- Outer half of the second link in a robotic ring finger; it carries the finger's end joint.
- Datum: the link's root pin; z toward the fingertip, −y the palm side.
- Inner half: glued on at z 15, where the finger is a rounded square 15 mm across. Two 2 mm dowels at x ±4.1 stand out 3 mm.
- End joint: 3 mm grooved steel pin, 14 long, along x at z 27, held tight here.
- End link's tongue: 7.5 mm wide, 4.85 mm radius. It turns from 0 to 75° toward the palm, and needs a flat face to stop against at both ends.
- Tendons, 0.8 mm: they cross the glued face at y −3.8 (closing) and y 4.8 (opening). The closing one pulls up to 90 N and bends round the joint.
- The finger is 14.5 mm across at the joint.
- Annual number: 20.

The closing tendon draws the end link toward the wrist, so the pin presses this part with up to 90 N. Two cheeks share it, each 3.2 mm thick: 45 / (3 × 2.9) = 5.2 MPa in the pin holes, which ABS carries.

I print it on the glued face with the cheeks up. The pull then presses the layers together, and both tendon channels, 2.2 mm wide, stand upright and stay round. The pin hole is drilled afterwards, because the pin must be tight.

The slot is 8.1 mm wide, 0.3 mm clear on each side of the tongue, with flared edges to lead it in. Its flat floor lies 5.05 mm from the pin, 0.2 mm beyond the tongue, and is the stop at both ends of the motion.

The cheeks are rounded to 5.8 mm about the pin so that the end link can turn past them. Where the closing tendon leaves the floor, the mouth is rounded to 1.8 mm, since a sharp edge would saw through the line.

The model, in build123d:

```python
"""Ring second fork."""

import math
from collections import namedtuple
from functools import cache
from build123d import *

RUN = 0.3  # beside a tongue or lug, and on a running bore's diameter
PUSH = 0.2  # pieces that are pushed together, and the gap at a stop
LEAD = 0.4
PIN_D = 3
DOWEL_D, DOWEL_L = 2, 6  # ISO 2338 dowels that locate the glued seams
Digit = namedtuple("Digit", "name root fan size taper links bends swing belly")
INDEX = Digit("index", (29.5, 95), 1.5, 17, 1.5, (39, 24, 31), (85, 90, 75), 0, 0.5)
MIDDLE = Digit("middle", (2.5, 98), -3.5, 18, 1, (42, 27, 33), (85, 90, 75), 0, 0.5)
RING = Digit("ring", (-28.5, 92.5), -7, 16.5, 1, (39, 27, 31), (85, 90, 75), 30, 0.5)
LITTLE = Digit("little", (-53.5, 82.5), -14, 15, 1, (35, 22, 26), (85, 90, 75), 30, 0.5)
FINGERS = (INDEX, MIDDLE, RING, LITTLE)
FINGER_FULL = 2.5  # 2 is an ellipse, 4 nearly square
TONGUE_SHARE, CHEEK_SHARE = 0.44, 0.4  # tongue's width and cheek's radius, of the finger's size
LINE_D, CHANNEL_D, CHANNEL_COVER = 0.8, 2.2, 2.7  # tendon, its channel, and that channel's depth under the skin
CLOSE_SINK, CLOSE_RISE = 1, 1.5  # the closing channel runs deeper past the first link, and leaves the palm nearer its face
MOUTH_R, GROOVE_HALF = 1.8, 1.2  # rounding of the mouths that the closing line bends over, and the tongues' grooves
END_COLLAR = 6  # end link, from its shoulder to the cap
PAD_SHARE = (0.46, 0.32)  # of the finger's size and of its first link
CLOSE_Y = -8
CHANNEL_BEND = 7
FRONT = Plane.XZ  # x across, z up, seen from the palm side
SIDE = Plane.YZ
FLIP = Rot(180, 0, 0)
CUT = Mode.SUBTRACT


def spot(place, x=0, y=0, z=0):
    return (place * Pos(x, y, z)).position


def way(place, x=0, y=0, z=1):
    return spot(place, x, y, z) - spot(place)


def polar(r, angle):
    return r * math.cos(math.radians(angle)), r * math.sin(math.radians(angle))


def facing(point, direction):
    """A place whose z points out of the work."""
    return Plane(origin=point, z_dir=direction).location


def block(x, y, z, mode=Mode.ADD, at=Location()):
    with Locations(at * Pos(sum(x) / 2, sum(y) / 2, sum(z) / 2)):
        Box(abs(x[1] - x[0]), abs(y[1] - y[0]), abs(z[1] - z[0]), mode=mode)


def pull(sketch, plane, span, mode=Mode.ADD, at=Location()):
    """Extrudes a sketch between two distances from a plane."""
    place = at * plane.location * Pos(0, 0, min(span))
    extrude(sketch.moved(place), amount=max(span) - min(span), dir=way(place), mode=mode)


def outline(points, mode=Mode.ADD):
    """A polygon, whichever way round its corners are listed."""
    points = list(points)
    area = sum(a[0] * b[1] - a[1] * b[0] for a, b in zip(points, points[1:] + points[:1]))
    Polygon(*(points if area > 0 else points[::-1]), align=None, mode=mode)


def prism(plane, points, span, mode=Mode.ADD, at=Location()):
    with BuildSketch() as sketch:
        outline(points)
    pull(sketch.sketch, plane, span, mode, at)


def turned(points, mode=Mode.ADD, places=(Location(),), arc=360):
    """Revolves a profile of (radius, z) about z, at each place."""
    with BuildSketch(Plane.XZ) as profile:
        outline(points)
    body = revolve(profile.sketch, Axis.Z, arc, mode=Mode.PRIVATE)
    with Locations(*places):
        add(body, mode=mode)


def holes(places, d, depth, lead=LEAD, both=False):
    """Holes with a lead-in at the mouth, or at both ends."""
    r = d / 2
    far = [(r, lead - depth), (r + lead, -depth)] if both else [(r, -depth)]
    turned([(0, 0), (r + lead, 0), (r, -lead), *far, (0, -depth)], CUT, places)


def oval(z, x0, x1, y0, y1, full):
    """Four quarter curves; full is 2 for an ellipse, and more toward a square."""
    handle, middle = (8 * 2 ** (-1 / full) - 4) / 3, Vector((x0 + x1) / 2, (y0 + y1) / 2, z)
    across, deep = Vector((x1 - x0) / 2, 0), Vector(0, (y1 - y0) / 2)
    spokes = [across, deep, -across, -deep, across]
    return Wire([Edge.make_bezier(middle + a, middle + a + b * handle, middle + b + a * handle, middle + b) for a, b in zip(spokes, spokes[1:])])


def body(rows, full, ruled=False):
    """A smooth solid along z through rows of z, x0, x1, y0, y1."""
    return Solid.make_loft([oval(*row, full) for row in rows], ruled)


def bent(points, radius):
    """A run of straights and bends through corner points: (corner's number, point, direction) at each change."""
    points = [Vector(p) for p in points]
    legs = [b - a for a, b in zip(points, points[1:])]
    wanted = [0, *(radius * math.tan(math.radians(a.get_angle(b)) / 2) for a, b in zip(legs, legs[1:])), 0]
    share = [min(1, leg.length / max(a + b, 1e-9)) for leg, a, b in zip(legs, wanted, wanted[1:])]
    run = [(0, points[0], legs[0].normalized())]
    for k in range(1, len(points)):
        pair = legs[k - 1:k + 1]
        back = wanted[k] * min(share[k - 1:k + 1])
        for sign, leg in zip((-1, 1), pair):
            point = points[k] + leg.normalized() * back * sign
            if (point - run[-1][1]).length > 0.01:
                run.append((k, point, leg.normalized()))
    return run


def channel(points):
    run = bent(points, CHANNEL_BEND)
    path = Wire([Edge.make_line(a, b) if u.get_angle(v) < 0.01 else Edge.make_tangent_arc(a, u, b)
                 for (_, a, u), (_, b, v) in zip(run, run[1:])])
    with BuildSketch(Plane(origin=run[0][1], z_dir=run[0][2])) as mouth:
        Circle(CHANNEL_D / 2)
    sweep(mouth.sketch, path, mode=CUT)


def lip_centre(mouth, out):
    """The centre of the rounding on the palm side of a mouth at y, z that opens toward out (1 or -1)."""
    return mouth[0] - CHANNEL_D / 2 - MOUTH_R + 0.05, mouth[1] - out * MOUTH_R


def round_lip(mouth, out, at=Location()):
    (y, z), face = lip_centre(mouth, out), mouth[1] + out * PUSH
    with BuildSketch() as waste:
        outline([(mouth[0], face), (mouth[0], z), (y, z), (y, face)])
        with Locations((y, z)):
            Circle(MOUTH_R, mode=CUT)
    pull(waste.sketch, SIDE, (-GROOVE_HALF, GROOVE_HALF), CUT, at)


def girth(digit, joint):
    return digit.size - digit.taper * joint


def shoulder(digit, joint):
    return girth(digit, joint) / 2 + RUN


def line_offset(digit, joint):
    """From a joint's pin to the opening channel."""
    return girth(digit, joint) / 2 - CHANNEL_COVER


def line_point(digit, link, side, z):
    """The middle of a link's closing (-1) or opening (1) channel, which follows the taper."""
    along = min(link + z / digit.links[link], len(digit.links) - 1)
    return 0, side * line_offset(digit, along) + (CLOSE_SINK * min(along, 1) if side < 0 else 0), z


def tongue_half(digit):
    return round(digit.size * TONGUE_SHARE * 2) / 4


def tongue_r(digit, joint):
    return line_offset(digit, joint) + RUN


def hub_r(digit, joint):
    return line_offset(digit, joint) - LINE_D / 2 - PUSH


def mouths(digit, joint):
    """y and z, from a joint's pin, of the closing channel's mouths before and after it."""
    floor, top = tongue_r(digit, joint) + PUSH, shoulder(digit, joint)
    if joint == 0:
        return (max(-line_offset(digit, 0) - CLOSE_RISE, CLOSE_Y), -top), (line_point(digit, 0, -1, floor + MOUTH_R)[1], floor)
    before = line_point(digit, joint - 1, -1, digit.links[joint - 1] - floor - MOUTH_R)
    return (before[1], -floor), (line_point(digit, joint, -1, top + MOUTH_R)[1], top)


def seam(digit, link):
    """Where a link's two prints are glued together."""
    if link == len(digit.links) - 1:
        return math.ceil(girth(digit, link) / 2 + END_COLLAR)
    return math.ceil(digit.links[link] / 2) + link


def dowel_places(digit, link):
    return [Pos(side * digit.size / 4, 0, seam(digit, link)) for side in (-1, 1)]


def pin_mouth(z, half):
    return facing((half, 0, z), (1, 0, 0))


def pad_size(digit):
    return round(digit.size * PAD_SHARE[0]), round(digit.links[0] * PAD_SHARE[1])


def fork(digit, joint, z, out):
    """Two rounded cheeks about the pin at z, open toward out (1 or -1)."""
    size = girth(digit, joint)
    r, flank = size * CHEEK_SHARE, size / 2
    touch = polar(r, math.degrees(math.acos(r / math.hypot(flank, flank))) - 45)
    foot = (3 * flank - 2 * touch[0], -3 * flank - 2 * touch[1])
    with BuildSketch() as waste:
        half = [touch, foot, (size, foot[1]), (size, size)]
        outline([(y, out * h) for y, h in half + [(-y, h) for y, h in half[::-1]]])
        Circle(r, mode=CUT)
    pull(waste.sketch, SIDE, (-size, size), CUT, Pos(0, 0, z))
    gap = tongue_half(digit) + RUN
    slot = [(gap, -tongue_r(digit, joint) - PUSH), (gap, r - LEAD), (gap + 2 * LEAD, r + LEAD)]
    prism(FRONT, [(x, z + out * h) for x, h in slot + [(-x, h) for x, h in slot[::-1]]], (-size, size), CUT)
    holes([pin_mouth(z, flank + 1)], PIN_D, size + 2, lead=1 + RUN, both=True)


def chin(digit, joint):
    """The two ends of the flat on a tongue's palm side that meets the fork's floor at full bend."""
    y, z = polar(tongue_r(digit, joint), 270 - digit.bends[joint])
    top = shoulder(digit, joint)
    return (y, z), (y - (top - z) * math.tan(math.radians(90 - digit.bends[joint])), top)


def tongue(digit, joint):
    """A link's root: a tongue whose heel and chin are the joint's stops, and shoulders that clear the cheeks."""
    size, half, r, top = girth(digit, joint), tongue_half(digit), tongue_r(digit, joint), shoulder(digit, joint)
    clear = size * CHEEK_SHARE + RUN
    with BuildSketch() as beside:
        Circle(clear)
        outline([(size, -size), (size, clear / 2), (0, clear / 2), (0, clear), (-size, 2 * top - clear + PUSH), (-size, -size)])
    for side in (-1, 1):
        pull(beside.sketch, SIDE, (side * half, side * size), CUT)
    with BuildSketch() as nose:
        outline([(size, -size), (size, -r), (0, -r), *chin(digit, joint), (-size, top), (-size, -size)])
        Circle(r, mode=CUT)
    pull(nose.sketch, SIDE, (-half, half), CUT)
    roof, hub, floor = line_offset(digit, joint) + GROOVE_HALF, hub_r(digit, joint), mouths(digit, joint)[1][0] + GROOVE_HALF
    with BuildSketch() as groove:
        outline([(roof, -size), (roof, 0), (-hub, 0), (floor, top), (-size, top), (-size, -size)])
        Circle(hub, mode=CUT)
    pull(groove.sketch, SIDE, (-GROOVE_HALF, GROOVE_HALF), CUT)
    holes([pin_mouth(0, half)], PIN_D + RUN, 2 * half, both=True)


@cache
def whole_link(digit, link):
    size, length, last = girth(digit, link), digit.links[link], link == len(digit.links) - 1
    if last:
        rows = [(-size / 2, size), (seam(digit, link), size)]
    else:
        belly = digit.belly if link == 0 else 0
        rows = [(-size / 2, size - belly), (length / 2, size - digit.taper / 2 + belly), (length + size / 2, size - digit.taper - belly)]
    with BuildPart() as part:
        add(body([(z, -s / 2, s / 2, -s / 2, s / 2) for z, s in rows], FINGER_FULL))
        if link == 0:
            fork(digit, 0, 0, -1)
        else:
            tongue(digit, link)
        if not last:
            fork(digit, link + 1, length, 1)
        if link == 0 and digit in FINGERS:  # flats for the pad and for the shield
            wide, long = (s / 2 + 0.5 for s in pad_size(digit))
            block((-wide, wide), (-shoulder(digit, 0), shoulder(digit, 0)), (length / 2 - long, length / 2 + long))
        entry = mouths(digit, link)[1]
        for side, start in ((-1, entry[1]), (1, 0)):
            channel([line_point(digit, link, side, z) for z in (start - LEAD, length)])
        round_lip(entry, -1)
        if not last:
            round_lip(mouths(digit, link + 1)[0], 1, Pos(0, 0, length))
    return part.part


digit = RING
link = 1
upper = True

with BuildPart() as part:
    add(whole_link(digit, link))
    if link < len(digit.links) - 1:
        split(bisect_by=Plane.XY.offset(seam(digit, link)), keep=Keep.TOP if upper else Keep.BOTTOM)
    holes([p * FLIP if upper else p for p in dowel_places(digit, link)], DOWEL_D + PUSH, DOWEL_L / 2 + PUSH, RUN)

result = part.part
```
